A pool cleaner sweeps the floor with two rows of soft rubber bristles, and this strip carries them under its flat underside, 10 mm above the pool floor. It is held by two 2.9 mm tapping screws, 72 mm to each side of its middle; between them the underside is open for 116 mm, with at least 30 mm of free height above. The opening is round, 160 mm across, and its centre lies 55 mm to one side of the strip's middle line, so along the strip's outer edge it is only 106 mm long. The rubber takes up 124 mm of length; its bristles reach only 0.5 mm past the wheels' tread and push up with 0.3 N in all, in chlorinated water; 100,000 strips are needed a year.

The bristles have only 0.5 mm of reach to spare, so the strip must not bow where nothing backs it. A plain 10 × 3 mm strip, grooved for the rubber, would rise about 0.2 mm over the 116 mm opening. Two ribs, 1.6 mm wide and 7 mm high, make it more than twenty times as stiff. They are 102 mm long, so they drop into the opening.

It is injection moulded in ABS, which the rubber can be moulded onto. The rubber fills a groove of 124 × 6.6 × 1.5 mm and three holes that widen from 3 to 3.5 mm toward the back, so it is locked in as well as bonded. The screw heads are sunk 1.5 mm. The parting lies at the groove's ceiling, and everything draws straight up or down without slides.

The model, in build123d:

```python
"""Brush back."""

from math import radians, tan
from build123d import *

DRAFT = 1
PLAY = 0.3  # SMALL_BOSS less this is the width of the recess for a screw head
SMALL_CLEAR = 3.3
SMALL_BOSS = 6.5
FLOOR_Z = 10
BRUSH_SCREW_X = 72
BRUSH_BACK = (156, 10, 3)
BRUSH_RIB = (102, 1.6, 7)
BRUSH_BED = (124, 6.6, 1.5)
BRUSH_KEY_D = 3
BRUSH_KEY_PITCH = 48
BRUSH_SCREW_SINK = 1.5


def slope(angle):
    return tan(radians(angle))


def two(x, y):
    return [(x, y), (-x, -y)]


def post(d, tip, root, draft=DRAFT):
    """A drafted boss or core pin along Z, d across at its tip."""
    (z0, r0), (z1, r1) = sorted([(tip, d / 2), (root, d / 2 + abs(root - tip) * slope(draft))])
    return Solid.make_cone(r0, r1, z1 - z0, Plane.XY.offset(z0))


def drafted(outline, tip, root, draft=DRAFT):
    """The solid between outline(0) at height tip and the same, grown by the draft, at height root."""
    ends = sorted([(tip, 0), (root, abs(root - tip) * slope(draft))])
    return Solid.make_loft([outline(grow).face().outer_wire().moved(Pos(0, 0, z)) for z, grow in ends], ruled=True)


def oblong(x, y, r=0):
    with BuildSketch() as outline:
        RectangleRounded(x, y, r) if r > 0 else Rectangle(x, y)
    return outline.sketch


def pad(x, y, tip, root, r=0, draft=DRAFT):
    """A drafted rib, block or pocket, x by y at its tip."""
    return drafted(lambda grow: oblong(x + 2 * grow, y + 2 * grow, r + grow if r else 0), tip, root, draft)


def brush_bed():
    """The rubber in the back's groove, with three keys that widen through the back."""
    ceiling = FLOOR_Z - BRUSH_BACK[2] + BRUSH_BED[2]
    with BuildPart() as bed:
        add(pad(*BRUSH_BED[:2], ceiling, FLOOR_Z - BRUSH_BACK[2], 1, 2))
        with GridLocations(BRUSH_KEY_PITCH, 0, 3, 1):
            add(post(BRUSH_KEY_D, ceiling, FLOOR_Z, 10))
    return bed.part


length, width, thick = BRUSH_BACK
with BuildPart() as back:
    with BuildSketch(Plane.XY.offset(FLOOR_Z)):
        SlotOverall(length, width)
        with GridLocations(2 * BRUSH_SCREW_X, 0, 2, 1):
            Circle(SMALL_CLEAR / 2, mode=Mode.SUBTRACT)
    extrude(amount=-thick)
    with Locations(*two(0, width / 2 - 1)):  # ribs stiffen it where it spans the opening
        add(pad(*BRUSH_RIB[:2], FLOOR_Z + BRUSH_RIB[2], FLOOR_Z))
    with GridLocations(2 * BRUSH_SCREW_X, 0, 2, 1):
        add(post(SMALL_BOSS - PLAY, FLOOR_Z - thick + BRUSH_SCREW_SINK, FLOOR_Z - thick), mode=Mode.SUBTRACT)
    add(brush_bed(), mode=Mode.SUBTRACT)

result = back.part
```
